A drone of 0.88 kg stands nose up on a single 4 mm pin, its top edge rounded by 0.5 mm, before take-off, and this part ends its tail and rests on that pin. Taking the centre of the part's lower end as datum, the pin comes up the axis to a height of 18 mm and must slide out freely at lift-off, while the tail shell above ends at 25 mm, is 26.4 mm across there, and has a ring-shaped spigot 22 mm outside, 19.6 mm inside and 3 mm long that points down. It flies at 300 km/h, stands outdoors in sun and dew, and is needed 150 times a year.

The weight comes down on the top of the pin, so the socket is blind at 18 mm. About 5 mm² of the pin's end bears there, and 8.6 N makes 1.7 MPa, which printed ASA carries easily.

The socket is 4.3 mm wide. Its 0.3 mm of play lets the craft lift off without sticking, and lets it lean by about 1 degree. A chamfer at the mouth helps the crew find the pin. A 1.6 mm hole runs on from the socket to the top, so that trapped water is not sealed in for good: the pin's end covers the hole while the craft stands, and the water runs out once the craft is off the pin.

The outside narrows from 26.4 mm to 6 mm in a smooth curve, to carry on the line of the tail. A groove 3.2 mm deep takes the spigot with 0.15 mm of play on each side, which is room for glue. The wide flat end goes down on the print bed.

The model, in CadQuery:

```python
"""Tail tip."""

import cadquery as cq

TIP_Z = 91
TIP_SEAM_Z = 116
JOINT_Z = 198
BARREL_R = 29.5
TAIL_LINE = [(BARREL_R, 0), (27.6, -20.5), (23.5, -44), (19.2, -63.5), (13.2, TIP_SEAM_Z - JOINT_Z)]
TIP_LINE = [(3, 0), (9.4, 15), (TAIL_LINE[-1][0], TIP_SEAM_Z - TIP_Z)]
SEAM_BREAK = 0.3
SPIGOT_R, SPIGOT_WALL, SPIGOT_H, SPIGOT_PLAY = 11, 1.2, 3, 0.15
EDGE = 0.3
ROD_D = 4
PIN_IN = 18
PIN_PLAY = 0.3
DRAIN_D = 1.6


height = TIP_LINE[-1][1]
tip = (
    cq.Workplane("XZ")
    .moveTo(*TIP_LINE[0])
    .spline(TIP_LINE[1:], includeCurrent=True)
    .lineTo(0, height)
    .lineTo(0, 0)
    .close()
    .revolve(360, (0, 0), (0, 1))
    .faces(">Z")
    .edges()
    .chamfer(SEAM_BREAK)
)

groove = (  # groove for the tail's spigot
    cq.Workplane("XY", origin=(0, 0, height))
    .circle(SPIGOT_R + SPIGOT_PLAY)
    .circle(SPIGOT_R - SPIGOT_WALL - SPIGOT_PLAY)
    .extrude(-SPIGOT_H - 0.2)
)

socket_r = (ROD_D + PIN_PLAY) / 2  # socket for the stand's pin, with a drain
socket = (
    cq.Workplane("XZ")
    .polyline([
        (0, 0),
        (socket_r + EDGE, 0),
        (socket_r, EDGE),
        (socket_r, PIN_IN),
        (DRAIN_D / 2, PIN_IN),
        (DRAIN_D / 2, height),
        (0, height),
    ])
    .close()
    .revolve(360, (0, 0), (0, 1))
)

result = tip.cut(groove).cut(socket)
```
